The front edge of a mower deck is open below, so that tall grass can enter. Without side support the 4 mm deck plate is limp there, and this part stiffens it.

- The front edge spans 536 mm and bows forward 15 mm at the middle, a radius of 2,402 mm.
- Nothing may hang below the deck's underside.
- Above the deck's top face, 35 mm is free under the lifting arms.
- Worst load: the deck, 45 kg with its engine, is lifted by hand at the middle of this edge, which is 440 N upward.
- It meets grass, branches and posts first, so no sharp end may face forward.

One is needed per machine, 1,200 a year.

Stiffness needs height, and the only free height is above the deck. The lip is a strip of S235, 3 mm thick and 21 mm high, laser-cut, rolled to the edge's radius and welded against it. It starts level with the deck's underside and stands 17 mm above its top, so the grass inlet stays fully open.

The lift gives 440 × 536 / 4 = 59 N·m at mid-span. A 40 mm strip of the 4 mm deck alone would see about 550 MPa and stay bent. With the lip, the two form an angle section of about 349 mm³, and the stress falls to 169 MPa.

The strip is about 538 mm long on its outer face and runs the full width. Grass and branches therefore meet one smooth, slightly bowed face instead of the plate's cut edge.

The model, in build123d:

```python
"""Deck lip. Its height runs along +y, from the deck's underside at y = 0; the origin is at one end of the outer face."""

import math
from build123d import *

DECK_HALF = 268
DECK_BULGE = 15
LIP_T = 3
LIP_H = 21


def polar(r, angle, centre=(0, 0)):
    return centre[0] + r * math.cos(math.radians(angle)), centre[1] + r * math.sin(math.radians(angle))


class Fold:
    """The section of a bent sheet: flat lengths and (angle, inner radius) bends in turn. It starts along +x on z = 0; a positive angle folds up."""

    def __init__(self, t, *legs):
        self.t, self.legs, self.starts = t, legs, [((0, 0), 0)]
        for k in range(len(legs)):
            self.starts.append(self.spot(k, self.length(k)))

    def radius(self, k):
        angle, r = self.legs[k]
        return r + self.t if angle > 0 else -r

    def length(self, k):
        """Along the underside."""
        return math.radians(self.legs[k][0]) * self.radius(k) if isinstance(self.legs[k], tuple) else self.legs[k]

    def spot(self, k, along, up=0):
        point, heading = self.starts[k]
        if isinstance(self.legs[k], tuple):
            centre = polar(self.radius(k), heading + 90, point)
            heading += math.degrees(along / self.radius(k))
            point = polar(self.radius(k), heading - 90, centre)
        else:
            point = polar(along, heading, point)
        return polar(up, heading + 90, point), heading

    def on(self, k, along=0, y=0, up=0):
        """A place on leg k: x along the sheet, y across it, z through it."""
        (x, z), heading = self.spot(k, along, up)
        return Location((x, y, z), (0, -heading, 0))

    def section(self, y):
        """The face that is extruded toward +y."""
        with BuildSketch() as face:
            with BuildLine():
                for k, leg in enumerate(self.legs):
                    for up in (0, self.t):
                        a, mid, b = (self.spot(k, f * self.length(k), up)[0] for f in (0, 0.5, 1))
                        ThreePointArc(a, mid, b) if isinstance(leg, tuple) else Line(a, b)
                for k, along in ((0, 0), (len(self.legs) - 1, self.length(-1))):
                    Line(self.spot(k, along)[0], self.spot(k, along, self.t)[0])
            make_face()
        return Plane.XZ.offset(-y) * face.sketch


ALONG_Y = (0, 1, 0)
LIP_R = (DECK_HALF**2 + DECK_BULGE**2) / (2 * DECK_BULGE)
LIP_ANGLE = math.degrees(math.asin(DECK_HALF / LIP_R))
LIP = Fold(LIP_T, (2 * LIP_ANGLE, LIP_R))

with BuildPart() as lip:
    extrude(LIP.section(0), LIP_H, dir=ALONG_Y)

result = lip.part
```
